We read a swivel's angle through a small gear beside its spindle. This ring sits on the spindle and drives that gear one to one.

Measure down from the underside of the spindle's 74 mm collar. The stainless seat below it is 71.09 mm h7 and 9 mm long; a fixed cover begins at 11 mm. The driven gear lies between 3 and 7 mm, with 82 teeth of module 1, 20° pressure angle, each thinned by 0.08 mm, on a centre distance of 82 mm. That distance is adjusted at assembly. A fixed housing curves round the ring at a radius of 43.5 mm.

The ring turns at 1.4 rpm against almost no torque, but it must never slip. It is open to rain, from −25 to +40 °C. Make 120 a year.

A keyway would weaken so thin a ring, and none is needed for this torque. A press fit turns it. The bore is 71 H7, so the fit is 0.03 to 0.09 mm tight.

Frost is the risk, because the stainless seat shrinks more than a carbon-steel ring. Over 45 °C that takes 45 × 5.5e-6 × 71 = 0.018 mm, and at least 0.012 mm remains. C45 has the strength for the tight end: 0.09 / 71 × 210,000 = 266 MPa at most. Black zinc protects it from rain.

The ring is turned from tube and hobbed with the same 82 thinned teeth as its partner. At 84 mm over the tips it clears the housing by 1.5 mm, and 4.25 mm of metal lies under the teeth. It fills the 9 mm seat, so the 4 mm gear stays in mesh if heights vary.

CAD program (CadQuery, mm):

```python
"""Sensor ring. Its top, at z = 202, meets the underside of the spindle's collar."""

from math import acos, cos, degrees, pi, radians, sin, tan
import cadquery as cq

PRESSURE_ANGLE = 20
SENSOR_MODULE = 1
SENSOR_TEETH = 82
SENSOR_BACKLASH = 0.08
RING_Z, RING_TOP, RING_BORE = 193, 202, 71
CAP_TOP = 249
SENSOR_R = SENSOR_MODULE * SENSOR_TEETH


def polar(r, angle):
    return r * cos(radians(angle)), r * sin(radians(angle))


def flare(r, pitch_r, pressure):
    """The angle by which an involute flank opens between the pitch circle and the radius r."""
    involute = lambda a: tan(a) - a
    return involute(acos(min(pitch_r * cos(pressure) / r, 1))) - involute(pressure)


def sensor_teeth():
    """Involute teeth, a little longer than the blank leaves them; a gap faces +x."""
    pitch_r = SENSOR_R / 2
    half_gap = lambda r: degrees(pi / SENSOR_TEETH / 2 + SENSOR_BACKLASH / pitch_r / 2 + flare(r, pitch_r, radians(PRESSURE_ANGLE)))
    radii = [pitch_r + SENSOR_MODULE * k for k in (-1.25, -0.6, 0, 0.6, 1.15)]
    outline = cq.Workplane("XY").moveTo(*polar(radii[-1], half_gap(radii[-1]) - 360 / SENSOR_TEETH))
    for k in range(SENSOR_TEETH):
        for side in (-1, 1):
            flank = [polar(r, 360 * k / SENSOR_TEETH + side * half_gap(r)) for r in radii[::side]]
            outline = outline.lineTo(*flank[0]).spline(flank[1:], includeCurrent=True)
    return outline.close()


def sleeve(bore, outside, start, end):
    return (
        cq.Workplane("XY", origin=(0, 0, start))
        .circle(outside / 2)
        .circle(bore / 2)
        .extrude(end - start)
        .edges("%CIRCLE")
        .edges(cq.selectors.RadiusNthSelector(0))
        .chamfer(0.3)
    )


SENSOR_TIP = SENSOR_MODULE * (SENSOR_TEETH + 2)


def sensor_ring_blank():
    return sleeve(RING_BORE, SENSOR_TIP, RING_Z, RING_TOP)


result = sensor_ring_blank().intersect(sensor_teeth().extrude(CAP_TOP))
```
